This part closes the underside of a spraying drone's body against splash and hosing, and carries a light flow meter and manifold; 500 a year. Take z = 0 at the centre of the bottom plate's underside, nose toward -y: six M4 screws hold it, 120 mm out along arms every 60° from +x and 20 mm anticlockwise of each, and the canopy (2.5 mm wall that leans in 1°, flats 179 mm out at side arms, 200 rear, 203 front, each crossed by a 74 mm wide collar) ends at z = -2 on a gasket squeezed to 2 mm, with M3 side screws near (±158, ±104, 9). The plate's edge lies 7.5 mm inside the canopy's outline. Through this part pass four 26 mm leg sockets at (±105, ±136) with 41 mm flanges down to z = -7, 16 mm grommets 128 mm out at 90° and at 30° (11 mm either side), M6 antenna studs 164 mm out at 30° and 150°, and M3 screws at x = -67 and -23, y = ±50.

The shell carries little, but it must keep its shape in sun and under the hose, so I mould it in ASA with a 2.5 mm wall. Its floor lies 4 mm under the plate, and hollow pads bridge that gap at the screws so that tightening doesn't bow it.

The canopy needs locating as well as sealing. An upstand, 3 mm thick at its foot, rises 28 mm from the floor, 0.2 mm inside the canopy's wall, and is interrupted where the arms leave. It thickens into pads at the four side screws, where threaded inserts go.

The leg flanges reach lower than the floor, so each sits in a moulded cup, 43 mm across, with 3.5 mm under the flange for a squeezed foam ring. A 28 mm hole lets the socket through. Water that still gets in leaves by four 4 mm drains, one on each side; only the cups, which lie lower, each keep up to 1 mL round the flange until it dries. All upright walls are drafted so that the part leaves a plain two-part mould; the insert holes are drilled afterwards.

CAD program (CadQuery, mm):

```python
"""Lower shell. Heights are measured from the ground: the brief's z = 0, the bottom plate's underside, lies at 626."""

import math
import cadquery as cq

ARM_Z = 655  # the tubes' axes above the ground
ARMS = range(6)  # anticlockwise from +x
ARM_STEP = 60
CLEAR = {3: 3.4, 4: 4.5, 5: 5.5, 6: 6.6}
DRAFT = 1
ROOT_W, ROOT_H = 64, 50
ROOT_SCREWS = [(x, y) for x in (100, 120, 140) for y in (-20, 20)]
SHELL_SCREW = ROOT_SCREWS[3]  # on each root this one also holds the lower shell
COLLAR_LIP_T = 5
LINK_R = 164
LINK_ANGLES = (30, 150)
LINK_STUD = (6, 7)
WALL_R = (179, 200, 200, 179, 203, 203)  # where each root leaves the canopy
FACET_HALF = 59
SIDE_HALF, SIDE_STEP = 46, (164, 62)
SKIRT_Z, SHELL_WALL, SKIRT_CORNER = 624, 2.5, 9
CANOPY_SCREW_Z = 635
BOTTOM_T = 4
GASKET_T = 2
UPSTAND_TOP, UPSTAND_T, UPSTAND_GAP = 650, 3, 0.2
BOTTOM_Z = ARM_Z - ROOT_H / 2 - BOTTOM_T
FLOOR_Z = SKIRT_Z - GASKET_T - SHELL_WALL
SEAL_CUP_D = 43
SEAL_CUP_HOLE = 28
LEG_SEAL_T = 3.5
TERMINAL_ANGLE, POLES, SERVICE_ANGLE, GROMMET_R = 30, (11, -11), 90, 128  # the battery's plus and minus run side by side at 30°, and the tank's leads at 90°
SHELL_DRAINS, SHELL_DRAIN_D = [(0, -180), (160, 25), (0, 180), (-160, 25)], 4  # one on each side, clear of the battery
GROMMET_HOLE = 16
LEG_AT = (105, -136)
SOCKET_FLANGE = (41, 7)
METER_AT, MANIFOLD_AT = (-45, -50), (-45, 50)  # under the lower shell
FLUID_PITCH = 44
Z = cq.Vector(0, 0, 1)


def tan(angle):
    return math.tan(math.radians(angle))


def polar(r, angle, across=0):
    """The point r out along that angle, and so far across it."""
    c, s = math.cos(math.radians(angle)), math.sin(math.radians(angle))
    return r * c - across * s, r * s + across * c


def outline(corners, z):
    """A wire through corners (x, y, radius) at that height."""
    points, ends = [cq.Vector(x, y, z) for x, y, _ in corners], []
    for k, here in enumerate(points):
        back = (points[k - 1] - here).normalized()
        on = (points[(k + 1) % len(points)] - here).normalized()
        radius, half = corners[k][2], back.getAngle(on) / 2
        reach = radius / math.tan(half)
        middle = here + (back + on).normalized() * (radius * (1 / math.sin(half) - 1))
        ends.append((here + back * reach, middle, here + on * reach))
    edges = []
    for k, (start, middle, end) in enumerate(ends):
        edges.append(cq.Edge.makeLine(ends[k - 1][2], start))
        if corners[k][2]:
            edges.append(cq.Edge.makeThreePointArc(start, middle, end))
    return cq.Wire.assembleEdges(edges)


def both(size):
    return -size / 2, size / 2


def mirrored(half):
    """A whole outline from its +x half, which runs from the front to the back."""
    return half + [(-x, y) for x, y in reversed(half)]


def inset(corners, by, radius=0):
    """An anticlockwise outline moved in; its corners' radius follows."""
    points, out = [cq.Vector(*c) for c in corners], []
    for k, here in enumerate(points):
        a = (here - points[k - 1]).normalized()
        b = (points[(k + 1) % len(points)] - here).normalized()
        moved = here + Z.cross(a + b) * (by / (1 + a.dot(b)))
        out.append((moved.x, moved.y, radius - math.copysign(by, a.cross(b).z) if radius else 0))
    return out


def drafted(corners, z, by=0, radius=0, draft=DRAFT):
    """A prism from z[0] to z[1] whose sides lean in."""
    steps = (by, by + (z[1] - z[0]) * tan(draft))
    wires = [outline(inset(corners, step, radius), h) for step, h in zip(steps, z)]
    return cq.Workplane(obj=cq.Solid.makeLoft(wires, True))


def skirt_plan():
    """The canopy's outline: a facet square to each root, with nose, flanks and tail between them."""
    front = [polar(WALL_R[5], 5 * ARM_STEP, side * FACET_HALF) for side in (-1, 1)]
    rear = [polar(WALL_R[1], ARM_STEP, side * FACET_HALF) for side in (-1, 1)]
    flank = [(SIDE_STEP[0], -SIDE_STEP[1]), (WALL_R[0], -SIDE_HALF), (WALL_R[0], SIDE_HALF), SIDE_STEP]
    return mirrored(front + flank + rear)


def flank_screws():
    """Where the four canopy screws stand on the skirt, and the way that it faces there."""
    plan, out = skirt_plan(), []
    for k in (1, 5, 9, 13):
        a, b = cq.Vector(*plan[k]), cq.Vector(*plan[k + 1])
        way = (b - a).normalized().cross(Z)
        at = (a + b) * 0.5 + Z * CANOPY_SCREW_Z - way * ((CANOPY_SCREW_Z - SKIRT_Z) * tan(DRAFT))
        out.append((at, (way + Z * tan(DRAFT)).normalized()))
    return out


def root_notches(thickness, depth):
    """A gap for each collar, which widens toward its open end."""
    half, top = ROOT_W / 2 + thickness, ARM_Z + ROOT_H / 2 + thickness
    flare = (top - FLOOR_Z) * tan(DRAFT)
    gap = [(-half, FLOOR_Z), (half, FLOOR_Z), (half + flare, top), (-half - flare, top)]
    return [
        cq.Workplane("YZ", origin=(WALL_R[k] - depth, 0, 0))
        .polyline(gap).close().extrude(depth + 5)
        .rotate((0, 0, 0), (0, 0, 1), ARM_STEP * k)
        for k in ARMS
    ]


def on_arms(points):
    return [polar(x, ARM_STEP * k, y) for k in ARMS for x, y in points]


def leg_places():
    return [(sx * LEG_AT[0], sy * LEG_AT[1]) for sx in (1, -1) for sy in (1, -1)]


def fluid_screws():
    return [(x + step, y) for x, y in (METER_AT, MANIFOLD_AT) for step in both(FLUID_PITCH)]


def grommet_places():
    """Plus, minus, and the tank's leads."""
    return [polar(GROMMET_R, TERMINAL_ANGLE, y) for y in POLES] + [polar(GROMMET_R, SERVICE_ANGLE)]


def link_places():
    return [polar(LINK_R, angle) for angle in LINK_ANGLES]


def shell_upstand():
    """The wall inside the canopy's skirt, between the collars, with a pad for each screw's insert."""
    outside, foot = SHELL_WALL + UPSTAND_GAP - GASKET_T * tan(DRAFT), FLOOR_Z + SHELL_WALL
    wall = drafted(skirt_plan(), (foot, UPSTAND_TOP), outside, SKIRT_CORNER).cut(
        drafted(skirt_plan(), (foot, UPSTAND_TOP), outside + UPSTAND_T, SKIRT_CORNER, -DRAFT / 2)
    )
    for at, way in flank_screws():
        pad = drafted([(-2.9, -7), (0, -7), (0, 7), (-2.9, 7)], (foot, CANOPY_SCREW_Z + 7), draft=DRAFT / 2)
        wall = wall.union(
            pad.translate((-outside - 1.4, 0, 0))
            .rotate((0, 0, 0), (0, 0, 1), math.degrees(math.atan2(way.y, way.x)))
            .translate((at.x, at.y, 0))
        )
    for notch in root_notches(COLLAR_LIP_T + 0.3, 12):
        wall = wall.cut(notch)
    return wall


def seal_cup(wall=0):
    """The room for a leg socket's flange and its seal, or with a wall the cup's outside."""
    floor, top = BOTTOM_Z - SOCKET_FLANGE[1] - LEG_SEAL_T - wall, FLOOR_Z + SHELL_WALL - wall
    r = SEAL_CUP_D / 2 + wall
    return (
        cq.Workplane("XZ")
        .polyline([(0, floor), (r, floor), (r + (top - floor) * tan(2 * DRAFT), top), (0, top)])
        .close()
        .revolve(360, (0, 0), (0, 1))
        .faces("<Z").edges().fillet(0.8 + wall)
    )


def shell_floor():
    floor = drafted(skirt_plan(), (FLOOR_Z, FLOOR_Z + SHELL_WALL), 0, SKIRT_CORNER)
    for places, d in ((on_arms([SHELL_SCREW]), 9.2), (fluid_screws(), 8)):
        for x, y in places:
            boss = cq.Solid.makeCone(d / 2, d / 2 - 0.2, BOTTOM_Z - FLOOR_Z - SHELL_WALL, cq.Vector(x, y, FLOOR_Z + SHELL_WALL), Z)
            floor = floor.union(cq.Workplane(obj=boss))
    cup, room = seal_cup(SHELL_WALL), seal_cup()
    for x, y in leg_places():
        floor = floor.union(cup.translate((x, y, 0))).cut(room.translate((x, y, 0)))
    for places, d in ((on_arms([SHELL_SCREW]), CLEAR[4]), (leg_places(), SEAL_CUP_HOLE), (grommet_places(), GROMMET_HOLE), (fluid_screws(), CLEAR[3]),
                      (link_places(), CLEAR[LINK_STUD[0]]), (SHELL_DRAINS, SHELL_DRAIN_D)):
        floor = floor.cut(cq.Workplane("XY", origin=(0, 0, FLOOR_Z - 10)).pushPoints(places).circle(d / 2).extrude(20))
    return floor


shell = shell_floor().union(shell_upstand())
for at, way in flank_screws():
    shell = shell.cut(cq.Workplane(cq.Plane(origin=at, normal=way * -1)).circle(4 / 2).extrude(12))

result = shell
```
